A levelling rod on a palletizing robot swings on a pin that is fixed in the rod's eye and turns in a boss beside it. Design the pin for the two pivots that are greased in service, from the eye's side; 600 a year.

Distances run from the boss's face. The eye, 44 mm wide with a 40 mm bore, ends 2 mm before it. In the boss follow a seal for a 40 mm shaft, its lip about 2.5 mm in and facing outward, then two taper bearings with 30 mm bores, from 8 to 25 and from 30 to 47 mm, and an M30 × 1.5 nut 10.7 mm high. The closing cap's inside is at 63 mm at one pivot and 85 mm at the other. The rod loads the eye with 8.7 kN.

The eye hangs beside the bearings, so the pin is a cantilever: 8.7 kN × 40 mm to the middle of the first bearing is about 350 N m. On a 30 mm journal with a 9 mm bore that makes 134 MPa, comfortable for 42CrMo4. It is turned from bar and its journals are ground.

A 58 mm head stops the eye. The shank is 40.04 mm, pressed into the eye, and runs on under the seal. Its last 3 mm taper to 37 mm, because the lip faces the incoming pin and would otherwise be caught. The 30 mm journal ends at 62 mm: 4.3 mm past the nut for full threads, and at least 1 mm short of the cap.

A 14 mm high dome on the head takes an M10 × 1 grease nipple. The grease goes through the whole pin into the cap, back through both bearings, and out under the lip, taking dirt with it.

CAD program (build123d, mm):

```python
"""Rod pin."""

import math
from functools import cache
from build123d import *

LEAD_IN = 1
PRESS = 0.04  # the pin in its eye, on the diameter
PITCH = {3: 0.5, 4: 0.7, 5: 0.8, 6: 1, 8: 1.25, 10: 1.5, 12: 1.75, 14: 2, 16: 2}
SMALL_TAPER = (30, 55, 17, 13)
SMALL_SEAL = (40, 55, 7)
SMALL_NUT = (30, 44, 10.7)
PAST_NUT = 4.3  # a shaft's end past its nut: two full threads and the chamfer
BOSS_GAP = 2
SEAT_DEEP = 25
RIDGE = 5
EYE_W = 44
FLIP = Rot(180, 0, 0)
CUT = Mode.SUBTRACT


def outline(*points):
    """A polygon; a point with a third figure is rounded by that radius."""
    with BuildSketch() as sketch:
        with BuildLine():
            Polyline(*[p[:2] for p in points], close=True)
        make_face()
        for p in points:
            if len(p) == 3:
                fillet(sketch.vertices().sort_by_distance((p[0], p[1], 0))[0], p[2])
    return sketch.face()


@cache
def turned(*profile):
    """A solid about Z from (radius, z) points."""
    with BuildPart() as part:
        revolve(outline(*profile).moved(Location(Plane.XZ)), Axis.Z)
    return part.part


def drill_point(diameter, angle=140):
    return diameter / 2 / math.tan(math.radians(angle / 2))


def tap_drill(m, pitch=None):
    return round((m - (pitch or PITCH[m])) * 10 + 0.1) / 10


def tapped(m, depth, pitch=None, drill=None):
    """A blind thread below z = 0; the drill goes three pitches deeper."""
    core, drill = tap_drill(m, pitch), drill or depth + 3 * (pitch or PITCH[m])
    return turned((0, 0), (m / 2, 0), (m / 2, -depth), (core / 2, -depth), (core / 2, -drill), (0, -drill - drill_point(core)))


def stepped(*steps, ends=(LEAD_IN, LEAD_IN), inside=False):
    """Steps (diameter, from, to) as a profile, with every outer corner chamfered."""
    points, way = [], -1 if inside else 1
    for k, (d, z0, z1) in enumerate(steps):
        r = d / 2
        first = ends[0] if k == 0 else 0.5 * (way * (d - steps[k - 1][0]) > 2)
        last = ends[1] if k == len(steps) - 1 else 0.5 * (way * (d - steps[k + 1][0]) > 2)
        points += [(r - way * first, z0), (r, z0 + first)] if first else [(r, z0)]
        points += [(r, z1 - last), (r - way * last, z1)] if last else [(r, z1)]
    return points


def lathed(outside, *bores):
    with BuildPart() as part:
        add(turned((0, outside[0][1]), *outside, (0, outside[-1][1])))
        for bore in bores:
            add(turned((0, bore[0][1]), *bore, (0, bore[-1][1])), mode=CUT)
    return part.part


PIN_HEAD, PIN_HEAD_T, PIN_DOME, PIN_DOME_H = 58, 5, 40, 14
PIN_NUT = SEAT_DEEP + RIDGE + SMALL_TAPER[2]
PIN_UNDER, PIN_SHOULDER, PIN_END = -BOSS_GAP - EYE_W, SEAT_DEEP - SMALL_TAPER[2], PIN_NUT + SMALL_NUT[2] + PAST_NUT
PIN_TOP = PIN_UNDER - PIN_HEAD_T - PIN_DOME_H
PIN_STEPS = [(PIN_HEAD, PIN_UNDER - PIN_HEAD_T, PIN_UNDER), (SMALL_SEAL[0] + PRESS, PIN_UNDER, PIN_SHOULDER), (SMALL_TAPER[0], PIN_SHOULDER, PIN_END)]
LIP_LEAD_D, LIP_LEAD_L = 37, 3  # the cone that opens the lip of a greased pivot's seal
ROD_PIN = [*stepped((PIN_DOME, PIN_TOP, PIN_UNDER - PIN_HEAD_T), PIN_STEPS[0], (SMALL_SEAL[0] + PRESS, PIN_UNDER, PIN_SHOULDER - LIP_LEAD_L), ends=(3, 0)),
           (LIP_LEAD_D / 2, PIN_SHOULDER), *stepped(PIN_STEPS[-1], ends=(0, LEAD_IN))]
GREASE_Z, GREASE_D = 24, 4  # grease goes through the pin into the cap, back through both bearings, and out under the seal, whose lip faces outward

with BuildPart() as pin:
    add(lathed(ROD_PIN))
    with Locations(Pos(0, 0, PIN_TOP) * FLIP):  # nipple and grease way
        add(tapped(10, 9, 1, GREASE_Z - PIN_TOP), mode=CUT)
    Hole(GREASE_D / 2)

result = pin.part
```
